A robot's scanner looks out through a slot across its front. This part roofs the slot and closes the body cover above it. Origin between the drive wheels on the floor; y rearward, z up, mm.

- Its visible edge follows the body: 600 wide, front bowed R1250 to y −432, corners R80. It ends at y −73.
- An ABS cover wall, 4 thick and flush with that outline, stands on it and must be joined without a visible screw.
- The slot's back wall, 3.5 thick, ends just under z 177. At the top its face is flat at y −324 behind the scanner, then sweeps back 39.5° on each side. The roof must cover its top edge, but leave the space behind open.
- The scanner's top is at z 170.
- Two flat radio antennas, 80 × 18, lie on top at x ±130, y −370.
- 300 a year.

ABS is the natural choice: solvent cement joins it to the cover wall without screws, and radio passes through it. The part is flat, so it is routed from 4 mm sheet and needs no mould.

Its underside lies at z 177, 7 above the scanner, and is plain, so nothing hangs into the view.

Round the outer edge runs a rebate, 4.3 wide and 2 deep, in which the 4 mm wall stands. The 0.3 of play leaves room for cement, and a 1 mm chamfer on the top edges leads the wall in. Only a 2 mm edge shows below the wall, and it can be dressed flush after cementing.

At the back the outline follows the slot's wall, but 6 behind its face. That covers the 3.5 mm edge with some to spare for a cover that sits slightly off, and leaves the middle of the robot open. The antennas lie flat on the top.

The model, in CadQuery:

```python
"""Slot ceiling. z = 0 is its underside, 177 above the floor."""

import math
import cadquery as cq

HALF_W, HALF_L, BOW_R, CORNER_R = 300, 432, 1250, 80
WALL = 4
SEAM_Y = -73
VEE_APEX_Y, VEE_FLAT_Y, VEE_ANGLE, VEE_BLEND_R, VEE_FLAT_R = -361, -326, 39.5, 90, 20
CEILING_LAP = 8
REBATE_H, REBATE_PLAY, REBATE_LEAD = 2, 0.3, 1  # the cover wall stands in the rebate, cemented and dressed flush


def sin(a):
    return math.sin(math.radians(a))


def cos(a):
    return math.cos(math.radians(a))


def tan(a):
    return math.tan(math.radians(a))


BOW_ANGLE = math.degrees(math.asin((HALF_W - CORNER_R) / (BOW_R - CORNER_R)))
CORNER_Y = HALF_L - BOW_R + (BOW_R - CORNER_R) * cos(BOW_ANGLE)


def plan(inset=0):
    """The body's outline from above, in front of the seam, drawn in by inset."""
    r = CORNER_R - inset
    x, y = HALF_W - CORNER_R + r * sin(BOW_ANGLE), CORNER_Y + r * cos(BOW_ANGLE)
    side = HALF_W - inset
    return (
        cq.Workplane("XY")
        .moveTo(side, SEAM_Y)
        .lineTo(side, -CORNER_Y)
        .tangentArcPoint((x, -y), relative=False)
        .threePointArc((0, -(HALF_L - inset)), (-x, -y))
        .tangentArcPoint((-side, -CORNER_Y), relative=False)
        .lineTo(-side, SEAM_Y)
        .close()
    )


def mirrored(half):
    return half + [(-x, y) for x, y in half[::-1]]


def vee(inset=0):
    """The slot, within its back wall's outline at its foot, z 65, drawn back by inset. The wall leans back 2 by its top."""
    apex, flat, side = VEE_APEX_Y + inset / cos(VEE_ANGLE), VEE_FLAT_Y + inset, HALF_W - inset
    corners = mirrored([((flat - apex) / tan(VEE_ANGLE), flat), (side, apex + side * tan(VEE_ANGLE)), (side, 0)])
    return (
        cq.Workplane("XY")
        .polyline(corners)
        .close()
        .extrude(WALL)
        .edges("|Z")
        .edges(">>Y[1]")
        .fillet(VEE_BLEND_R - inset)
        .edges("|Z")
        .edges("<Y")
        .fillet(VEE_FLAT_R - inset)
    )


ceiling = (
    plan()
    .extrude(WALL - REBATE_H)
    .union(plan(WALL + REBATE_PLAY).extrude(WALL))
    .cut(vee(CEILING_LAP))
    .faces(">Z")
    .edges()
    .chamfer(REBATE_LEAD)
)

result = ceiling
```
